An owner changes the mower's blade with bare or gloved hands, by undoing this nut.
- It turns on an M10 shaft end and clamps the blade's flat centre from below.
- The thread is in a standard steel M10 nut, 16 mm across flats and 8.4 mm high, which this part must hold and drive.
- The cutting edges run 12 mm below the clamped face. Nothing may reach that plane.
- Two spring catches stand opposite each other at 21 mm from the axis, over the first 5 mm below the clamped face. The nut must pass them when turned by hand and be held by them otherwise.
- Hand torque up to 3 Nm; 4,450 rpm in both directions.
- Wet grass and grit. 40,000 a year.

Height is the tight limit, so the part is 11 mm high and ends 1 mm short of the cutting plane. The steel nut sits in a hexagonal pocket, pressed in from below, with 2.5 mm of plastic between it and the blade. A plain pocket does not hold every nut: standard nuts run from 15.73 to 16 mm across flats, so even at 15.94 mm the smallest are 0.21 mm loose and drop out when the owner takes the part off. The pocket is therefore 16.1 mm across flats, with a crush rib on each. The ribs start 1 mm inside the mouth, so that the nut enters straight, and their draft takes them from 0.25 mm high there to 0.33 mm at the floor. That leaves 15.6 to 15.44 mm across the ribs: the smallest nut is 0.13 to 0.29 mm tight, the largest 0.4 to 0.56 mm. At 3 Nm an M10 thread pulls with roughly 1,500 N. The steel nut's face is chamfered, so it bears on a ring from 10.6 to at least 14.6 mm across. On that 79 mm² of floor the pull makes 19 MPa, still fair for PA6-GF30.

The outside has eight lobes, about 50 mm across. They give grip to a glove, and their valleys at 19.9 mm take the catches at 21 mm. With eight of them the nut finds a locked position every 45°.

Behind the lobes the part is hollow, with walls of 2.4 mm, thinning to 2.1 mm at the open edge, round a 23 mm core, so that thick sections do not sink. It is injection moulded and fed on the clamping face, where the mark is hidden. A mark that stands proud of that face would hold the nut off the blade, so the gate lies in a dimple 5 mm across and 0.8 mm deep, 14.5 mm from the axis. The floor is still 1.7 mm thick there.

The model, in FreeCAD:

```python
"""Hand nut. z counts up from the ground: the clamped face is at 52, the part's lower end at 41 and the cutting plane at 40."""

import math
import FreeCAD as App
import Part
from FreeCAD import Vector

DRAFT = math.tan(math.radians(1))
FINE_DRAFT = math.tan(math.radians(0.6))  # ribs, bosses and hidden walls
WALL = 2.5
CUT_HEIGHT = 40
BLADE_CRANK = 12
BLADE_Z = CUT_HEIGHT + BLADE_CRANK


def outline(corners, inset=0.0, z=0.0):
    """The edges of a closed outline through counterclockwise corners (x, y, radius), moved inward by inset."""
    points, runs = [Vector(c[0], c[1], z) for c in corners], []
    for before, p, after, corner in zip(points[-1:] + points, points, points[1:] + points[:1], corners):
        u, v = (p - before).normalize(), (after - p).normalize()
        p = p + Vector(-u.y - v.y, u.x + v.x, 0) * (inset / (1 + u.dot(v)))
        radius, half = corner[2] - inset * math.copysign(1, u.cross(v).z), math.acos(u.dot(v)) / 2
        runs.append([
            p - u * (radius * math.tan(half)),
            p + (v - u).normalize() * (radius * (1 / math.cos(half) - 1)),
            p + v * (radius * math.tan(half)),
        ])
    edges = []
    for run, following in zip(runs, runs[1:] + runs[:1]):
        edges.append(Part.Arc(*run).toShape())
        edges.append(Part.LineSegment(run[-1], following[0]).toShape())
    return edges


def block(corners, z0, z1, inset=0.0, draft=DRAFT):
    """The outline at z0, narrowing toward z1 by its draft."""
    first = outline(corners, inset, z0)
    second = outline(corners, inset + abs(z1 - z0) * draft, z1)
    faces = [Part.Face(Part.Wire(first)), Part.Face(Part.Wire(second))]
    for a, b in zip(first, second):
        if isinstance(a.Curve, Part.Line):
            a0, a1 = [v.Point for v in a.Vertexes]
            b0, b1 = [v.Point for v in b.Vertexes]
            faces.append(Part.Face(Part.makePolygon([a0, a1, b1, b0, a0])))
        else:
            faces += Part.makeLoft([Part.Wire([a]), Part.Wire([b])], False, True).Faces
    return Part.Solid(Part.Shell(faces))


def cone(x, y, tip, root, d, draft=FINE_DRAFT):
    """An upright boss or cored hole, d across at its tip and wider at its root."""
    return Part.makeCone(d / 2, d / 2 + (root - tip) * draft, root - tip, Vector(x, y, tip))


def bore(x, y, z0, z1, d):
    return Part.makeCylinder(d / 2, z1 - z0, Vector(x, y, z0))


def polar(r, degrees):
    return r * math.cos(math.radians(degrees)), r * math.sin(math.radians(degrees))


def lobed(count, crest, valley, round_crest, round_valley, start=0):
    """The corners of a hand grip with that many lobes."""
    return [(*polar(valley if k % 2 else crest, start + 180 * k / count), round_valley if k % 2 else round_crest) for k in range(2 * count)]


NUT_LOBES = 8
POCKET, RIB_HEIGHT, RIB_D = 16.1, 0.25, 1  # the pocket across its flats, and the round crush ribs that hold the steel nut
GATE_AT, GATE_D, GATE_DEPTH = 14.5, 5, 0.8  # a dimple keeps the gate's mark off the blade

grip = lobed(NUT_LOBES, 27, 19, 3.5, 6)
nut = block(grip, BLADE_Z, CUT_HEIGHT + 1)
nut = nut.cut(block(grip, BLADE_Z - WALL, CUT_HEIGHT, 2.4, -DRAFT).cut(cone(0, 0, CUT_HEIGHT, BLADE_Z, 23)))

hexagon = [Vector(*polar(POCKET / 2 / math.cos(math.radians(30)), 60 * k), CUT_HEIGHT) for k in range(6)]
pocket = Part.Face(Part.makePolygon(hexagon + hexagon[:1])).extrude(Vector(0, 0, BLADE_CRANK - WALL))
nut = nut.cut(pocket)
nut = nut.cut(bore(0, 0, CUT_HEIGHT, BLADE_Z, 10.6))
nut = nut.cut(cone(GATE_AT, 0, BLADE_Z - GATE_DEPTH, BLADE_Z, GATE_D))

# The ribs start 1 mm inside the mouth, so that the steel nut enters straight
rib = cone(POCKET / 2 + RIB_D / 2 - RIB_HEIGHT, 0, CUT_HEIGHT + 2, BLADE_Z - WALL + 1, RIB_D)
ribs = [rib.rotated(Vector(0, 0, 0), Vector(0, 0, 1), 60 * k + 30) for k in range(6)]
nut = nut.fuse(ribs).removeSplitter()

result = nut
Part.show(result)
```
